Could you draw a small antenna for the back of our toy rover? It plugs upright into a block whose top is z 0, in a ribbed socket for a 3 mm peg, 3.5 deep. It should read as an antenna from across a room and survive knocks from small hands, with no sharp tip.

Mind the neighbours. The rocket launcher turns past it and comes within 7 mm of the antenna's axis, anywhere from z 0 to 22. The whole toy may be 110 mm high, which leaves 46 mm above the block. A child presses it in without tools. Sun and dry air only; 50,000 a year.

The launcher limits the width, so the larger of the two discs is 12.2 mm across and clears it by 0.9 mm. The smaller, 8.2 mm, sits above it on the same pole. With the tip at just under 30 mm the piece stays short enough to be sturdy and well inside the height limit.

The pole is 3.4 mm thick up to the second disc, then tapers to 1.7 mm under a 2.7 mm ball, so there is no point to prick a finger. A 5.2 mm foot rests on the block and steadies the pole when it is knocked; below it a 3 mm peg fills the socket.

It is one ABS moulding. Being round all over, it lies in the parting plane and needs no slides, and the gate is on the end of the peg, where nobody sees the mark.

CAD program (build123d, mm):

```python
"""Antenna."""

import math
from build123d import *

PEG = 3
PEG_LENGTH = 3.5
LEAD_IN = 0.3


def outline(corners, r=0):
    """A polygon; a corner's third number is its own radius."""
    with BuildSketch() as sketch:
        Polygon(*[c[:2] for c in corners], align=None)
        for c in corners:
            if radius := c[2] if len(c) > 2 else r:
                fillet(sketch.vertices().sort_by_distance((*c[:2], 0))[0], radius)
    return sketch.sketch


def revolved(plane, profile):
    """A profile of (radius, height) revolved about the plane's normal."""
    with BuildPart() as part:
        revolve(Plane.XZ * outline(profile), Axis.Z)
    return plane.location * part.part


def turned(plane, profile, places=((0, 0),), mode=Mode.ADD):
    shape = revolved(Plane.XY, profile)
    add([plane.location * Pos(*at) * shape for at in places], mode=mode)


def pegs(plane, places, length, d=PEG):
    lead = math.copysign(LEAD_IN, length)
    turned(plane, [(0, 0), (d / 2, 0), (d / 2, length - lead), (d / 2 - LEAD_IN, length), (0, length)], places)


STEM_FOOT = [(0, 0), (2.6, 0, 0.4), (2.6, 1.3, 0.5), (1.7, 1.4)]

with BuildPart() as antenna:
    turned(Plane.XY, [*STEM_FOOT, (1.7, 13.1), (6.1, 13.2, 0.3), (6.1, 14.6, 0.3), (1.7, 14.7), (1.7, 18.6), (4.1, 18.7, 0.3), (4.1, 20.2, 0.3), (1.45, 20.3), (0.85, 28), (0, 28)])
    with Locations((0, 0, 28.4)):
        Sphere(1.35)
    pegs(Plane.XY, [(0, 0)], -PEG_LENGTH)

result = antenna.part
```
